This panel closes the dispenser's right side, lets warm air out and carries half the deck. Heights are from the counter, y runs back from the cabinet's middle, and depth is from the base wall's outer face.

- Base wall: pilot holes for 4.2 mm screws at y −55 and 70, height 43.
- Deck skirt: in line with the base wall, lower edge at 258, screwed from inside at y −105 and 100, height 268. Load about 200 N.
- Front panel: face at y −116 at height 237, leaning 10° forward.
- Back panel: inner face at y 122 at height 144, leaning 3.5°; its edge stops 5 mm inside the datum and needs a backing.
- A separate grille, 10 mm deep, lies flush in the panel. Two front tabs, 16 mm wide, hook in at heights 80 and 210; a 4.2 mm screw holds it at y 108.5, height 150.

A lagged pipe runs 15 mm inside the datum. Mains wiring is near. 3,000 a year.

Bosses, a shelf and a recess in one piece call for moulding, and the wiring for flame-retardant ABS. The panel is a 13 mm deep dish with a 3 mm face and 1° of draft. Its front and back edges follow the lean of the panels that they cover.

The grille's recess is 10 mm deep. Its 3 mm floor lies against the base wall and has an air window of about 184 × 190 mm. The two lower screws pass through this floor, so the grille hides them. Notches take its tabs, and a boss takes its screw.

A shelf 200 mm long reaches 4 mm in under the deck's skirt, and two bosses take the deck's screws. A rib reaching 12 mm in backs the rear panel's edge.

The weak place is below: the 200 N goes to the base through two screws. If they bear on the plastic, 100 N on 4.2 × 3 mm is about 8 MPa.

The part in CadQuery (millimetres):

```python
"""Right side. Drawn with x to the back (the brief's y), y up from the counter and z outward from the base wall's outer face.

In side_front, side_back, back_y and skirt_x, z is the height.
"""

import math
import cadquery as cq

DRAFT, FINE_DRAFT = 1, 0.6
CLEAR_D, PILOT_D, BOSS_D = 4.5, 3.2, 8.5  # for 4.2 mm (No. 8) tapping screws
HALF_WIDTH, SIDE_T, SIDE_WALL = 207, 13, 3
SIDE_BOTTOM, SIDE_TOP, SIDE_FRONT, SIDE_BACK = 26, 282, -133, 135
FRONT_LEAN, BACK_LEAN = 10, 3.5
OPENING = (9, 12, 34, 255)  # for the grille: border at the front and back, bottom, top
GRILLE_TABS, TAB_W, GRILLE_SCREW = (80, 210), 16, (108.5, 150)
SIDE_LOW_SCREWS, SIDE_TOP_SCREWS = [(-55, 43), (70, 43)], [(-105, 268), (100, 268)]
SKIRT_Z = 258
CHEEK_Z = 245


def tan(degrees):
    return math.tan(math.radians(degrees))


def side_front(z):
    return SIDE_FRONT + (SIDE_TOP - z) * tan(FRONT_LEAN)


def side_back(z):
    return SIDE_BACK - (SIDE_TOP - z) * tan(BACK_LEAN)


def back_y(z):
    """Middle of the back panel's sheet."""
    return side_back(z) - 3.6


def drafted(outline, root, tip, draft=DRAFT):
    """An outline drawn out from its root's height to its tip's, narrowing as it goes."""
    body = cq.Workplane("XY").placeSketch(outline).extrude(abs(tip - root), taper=draft)
    if tip < root:
        body = body.mirror("XY")
    return body.translate((0, 0, root))


def rib(length, width, root, tip, draft=FINE_DRAFT):
    """A block that narrows from its root's height to its tip's."""
    return drafted(cq.Sketch().rect(length, width), root, tip, draft)


def boss(d, root, tip, draft=FINE_DRAFT):
    """A post, or a core pin, that narrows from its root's height to its tip's."""
    height = abs(tip - root)
    cone = cq.Solid.makeCone(
        d / 2, d / 2 - height * tan(draft), height, cq.Vector(0, 0, root), cq.Vector(0, 0, tip - root)
    )
    return cq.Workplane(obj=cone)


def skirt_x(z):
    return HALF_WIDTH - (z - CHEEK_Z) * tan(FINE_DRAFT)


def side_corners(front, back, bottom, top, inset=0):
    low, high = bottom + inset, top - inset
    return [(side_back(high) - back - inset, high), (side_front(high) + front + inset, high),
            (side_front(low) + front + inset, low), (side_back(low) - back - inset, low)]


def side_outline(front, back, bottom, top, inset=0):
    corners = side_corners(front, back, bottom, top, inset)
    return cq.Sketch().polygon(corners + corners[:1]).vertices().fillet(max(3 - inset, 1))


edge, under = (0, 0, SIDE_BOTTOM, SIDE_TOP), SIDE_T - SIDE_WALL
side = drafted(side_outline(*edge), 0, SIDE_T).faces(">Z").edges().fillet(1.5)
side = side.cut(drafted(side_outline(*edge, 2.5), 0, under))
side = side.union(drafted(side_outline(*OPENING, -2.5), under, 0))
side = side.cut(drafted(side_outline(*OPENING), SIDE_T, SIDE_WALL))

# air window
side = side.cut(cq.Workplane("XY").placeSketch(side_outline(22, 30, 54, 244)).extrude(SIDE_WALL))

# seam above the grille
side = side.cut(
    cq.Workplane("XY")
    .box(1.5, 20, 1.4)
    .rotate((0, 0, 0), (0, 0, 1), -BACK_LEAN)
    .translate((side_back(264) - OPENING[1], 264, SIDE_T))
)

# tab notches
for z in GRILLE_TABS:
    side = side.cut(
        rib(7, TAB_W + 3, 0, SIDE_WALL + 3, DRAFT)
        .translate((-1, 0, 0))
        .rotate((0, 0, 0), (0, 0, 1), FRONT_LEAN)
        .translate((side_front(z) + OPENING[0], z, 0))
    )

# shelf under the deck's skirt
side = side.union(rib(200, 3, under, -4).translate((0, SKIRT_Z - 1.4, 0)))

# the back panel's edge bears on this rib
side = side.union(
    rib(2.4, 216, under, -12)
    .rotate((0, 0, 0), (0, 0, 1), -BACK_LEAN)
    .translate((back_y(144) - 2.1, 144, 0))
)

reach = skirt_x(SIDE_TOP_SCREWS[0][1]) - HALF_WIDTH
for x, y in SIDE_TOP_SCREWS:
    side = side.union(boss(BOSS_D, under, reach).translate((x, y, 0)))
    side = side.cut(boss(PILOT_D + 0.1, reach, under + 0.8).translate((x, y, 0)))

side = side.union(boss(BOSS_D, 0, -7).translate((*GRILLE_SCREW, 0)))
top = cq.Workplane("XY", origin=(0, 0, SIDE_T))
side = side.copyWorkplane(top).pushPoints([GRILLE_SCREW]).hole(PILOT_D)
side = side.copyWorkplane(top).pushPoints(SIDE_LOW_SCREWS).hole(CLEAR_D)

result = side
```
